Design the race that turns with the cam of a strain wave gear and carries its ball row. The cam is slightly oval, 59.86 by 58.22 mm, equal in girth to a circle of about 59.04 mm. Its seat is 8.6 mm long, with a 0.3 mm chamfer at the front end, where the race goes on, and a 61.6 mm shoulder behind, and the balls run over the middle of that seat.

The race must grip the cam without a key. There are 23 balls, 7 mm across, on a 69.2 mm circle. The free bearing should have 0.06 mm of clearance on diameter, of which the press on the cam takes 0.04. A cage with a 64.6 mm bore stays round beside the race.

Speed is 2,000 rpm in clean grease, for 10,000 hours. We need 5,000 a year.

This race takes the cam's shape once, on assembly, and keeps it, since the two turn together. Its bending is therefore a steady stress. With a 59 mm bore and 63 mm outside, the 2 mm wall is strained by about 3 x 0.41 / 30.5² x 1 = 0.13%, or 270 MPa. The 0.04 mm press adds 0.04 / 59 x 206,000 = 140 MPa. Hardened 100Cr6 carries both.

It is turned from tube, hardened and ground round; an oval grind would gain nothing, because the cam forms it. The width is 8.6 mm, to fill the seat, and the bore has 0.3 mm chamfers to start it on the cam.

The groove's radius is 3.65 mm for the 3.5 mm ball radius, and leaves 1.6 mm of wall under the balls. On the long axis the race still clears the cage by almost 0.4 mm.

CAD program (CadQuery, mm):

```python
"""Inner race."""

import cadquery as cq

LEAD = 0.3  # lead-in on pilots, seats and holes
PRESS = 0.04  # interference on diameter
ball_d = 7
ball_circle = 69.2
race_clearance = 0.02  # on diameter, left when the inner race is pressed on the cam, so that the warm bearing runs free
groove_r, ball_play = 3.65, (PRESS + race_clearance) / 4
inner_race_d, inner_race_bore, inner_race_width = 63, 59, 8.6


def groove_centre(side):
    """The radius on which a race's groove is struck. side is 1 in the outer race and -1 in the inner."""
    return ball_circle / 2 + side * (ball_d / 2 + ball_play - groove_r)


d = inner_race_d
bore = inner_race_bore
width = inner_race_width
side = -1
lead = LEAD

groove = (
    cq.Workplane("XZ")
    .moveTo(groove_centre(side), 0)
    .circle(groove_r)
    .revolve(360, (0, 0, 0), (0, 1, 0))
)

ring = (
    cq.Workplane("XY")
    .circle(d / 2)
    .circle(bore / 2)
    .extrude(width / 2, both=True)
    .edges("%CIRCLE")
    .edges(cq.selectors.RadiusNthSelector(0))
    .chamfer(lead)
    .cut(groove)
)

result = ring
```
